One ring has to do two jobs in our 200 mm vacuum gate valve: connect the line, and give the gate's rubber seal its seat. Depths are from the port face.

- Line side: a CF200 flange, 254 mm outside, with 24 M8 screws on 231.8 mm and a copper gasket. The standard asks for a 222.2 mm recess and a knife edge of 216.9 mm, 0.65 mm deep, with a way for leak-test gas.
- Housing side: the wall's outer face lies 22.5 mm deep and its inner face 27.3 mm. It has a 220.3 mm hole.
- Gate side: the seal, 5.6 mm wide on a 207.2 mm circle, meets the seat 27.5 mm deep.

The 200 mm bore stays clear. Shut, the gate may press on the seat with 4.7 kN. The line runs at 1e-10 mbar and is baked at 250 °C with the gate open, at 200 °C with it shut. Fitters must be able to tell this side of the valve from the other. Yearly need: 400.

Almost every face here is round, so the ring is turned from 304, and only bolt holes, grooves and a mark are milled.

The wall lies directly behind the flange and leaves no room for nuts. The 24 M8 holes are therefore blind, 18 mm deep in 22.5 mm. The knife edge lies 0.65 mm under the port face, which protects it when the valve is set down. Two grooves, 5 mm wide and 0.8 mm deep, lead from the recess to the rim between bolts, so test gas reaches the gasket.

A 220 mm spigot passes through the wall, and its end is the seat. This flat ring, from 200.8 to 220 mm, takes the whole width of the seal. It stands 0.2 mm proud of the wall, so it can be finished after welding without cutting the wall. Knife edge and seat are both cut then, because welding would distort them.

A small triangle, 0.3 mm deep in the rim, marks the seat side.

The part in OpenSCAD (millimetres):

```openscad
// Seat flange. The port that the gate seals on; a triangle in its rim tells it from the other.

$fn = 96;
eps = 0.01;

flange_d = 254;
bore_d = 200;
face_to_face = 80;
flange_edge = 1;
bolt_circle = 231.8;
bolts = 24;
bolt_d = 8;
bolt_depth = 18;
recess_d = 222.2;
recess_deep = 1.2;
knife_d = 216.9;
knife_deep = 0.65;
knife_flank = 20;
leak_groove_w = 5;
leak_groove_deep = 0.8;
seat_mark_r = 3;
seat_mark_at = 9;
seat_mark_deep = 0.3;
spigot_d = 220;
seat_y = 12.5;
wall_t = 4.76;
room = 25.4;
wall_y = room / 2 + wall_t;

// CF200 gasket recess, from its wall inward: flank, tip and floor.
function knife_edge() =
    let (wall = recess_d / 2, tip = knife_d / 2, slope = tan(knife_flank))
    [
        [wall, 0],
        [wall, -knife_deep - (wall - tip) * slope],
        [tip, -knife_deep],
        [tip - (recess_deep - knife_deep) * slope, -recess_deep]
    ];

module flange_body() {
    rim = flange_d / 2;
    bore = bore_d / 2;
    back = wall_y - face_to_face / 2;
    seat = seat_y - face_to_face / 2;

    rotate_extrude($fn = 360)
        polygon(concat(
            [
                [bore, seat + 0.4],
                [bore + 0.4, seat],
                [spigot_d / 2, seat],
                [spigot_d / 2, back],
                [rim, back],
                [rim, -flange_edge],
                [rim - flange_edge, 0]
            ],
            knife_edge(),
            [
                [bore + 0.4, -recess_deep],
                [bore, -recess_deep - 0.4]
            ]
        ));
}

module port_flange() {
    difference() {
        flange_body();

        // CF200: 24 x M8, blind
        for (k = [0 : bolts - 1])
            rotate((k + 0.5) * 360 / bolts)
                translate([bolt_circle / 2, 0, -bolt_depth])
                    cylinder(d = bolt_d, h = bolt_depth + eps);

        // leak-check grooves
        for (a = [90, 270])
            rotate(a)
                translate([recess_d / 2 - 1, -leak_groove_w / 2, -leak_groove_deep])
                    cube([flange_d, leak_groove_w, leak_groove_deep + eps]);
    }
}

module seat_mark() {
    offset(r = 0.7)
        offset(delta = -0.7)
            rotate(-90)
                circle(r = seat_mark_r, $fn = 3);
}

difference() {
    port_flange();
    translate([flange_d / 2 - seat_mark_deep, 0, -seat_mark_at])
        rotate([90, 0, 90])
            linear_extrude(seat_mark_deep + eps)
                seat_mark();
}
```
